Two upright posts carry a food-line station. This cross member ties them together.

- The posts are 88.9 mm round tube, with parallel axes 534 mm apart. The member's axis crosses both at a right angle.
- It is welded all round to both posts.
- Each post has a 4 mm vent hole on the member's axis, so that hot air can leave while welding. The way to it must stay open.
- A load hung on one post twists the member about its own axis with up to 110 N·m. Assume that one member takes it all.
- Wet, hosed down daily. It must not hold water on top.
- 120 a year.

Twisting is the load, and a closed round section takes it with the least steel. It also sheds water. I use 60.3 mm 304 tube with a 2 mm wall: 110 000 / (2 × π × 29.15² × 2) = 10 MPa.

At 60.3 mm it is clearly narrower than the 88.9 mm post, so the weld runs round the post's flank with room for the torch.

The tube is sawn to 465 mm, and both ends are coped on the mill to a radius of 44.55 mm. That is 0.1 mm more than the post's, so the saddle sits down without forcing the posts apart. The ends stay open to the vent holes.

The part in build123d (millimetres):

```python
"""Rung."""

import math
from build123d import *

POST_D = 88.9
POST_X = 267
POST_R = POST_D / 2
COPE_R = POST_R + 0.1
RUNG_D = 60.3
RUNG_WALL = 2
RUNG_HALF = POST_X - math.sqrt(POST_R**2 - (RUNG_D / 2 - RUNG_WALL) ** 2)

with BuildPart() as rung:
    with BuildSketch(Plane.YZ):
        Circle(RUNG_D / 2)
        Circle(RUNG_D / 2 - RUNG_WALL, mode=Mode.SUBTRACT)
    extrude(amount=RUNG_HALF, both=True)
    with GridLocations(2 * POST_X, 0, 2, 1):  # coped to the posts
        Cylinder(COPE_R, 2 * RUNG_D, mode=Mode.SUBTRACT)

result = rung.part
```
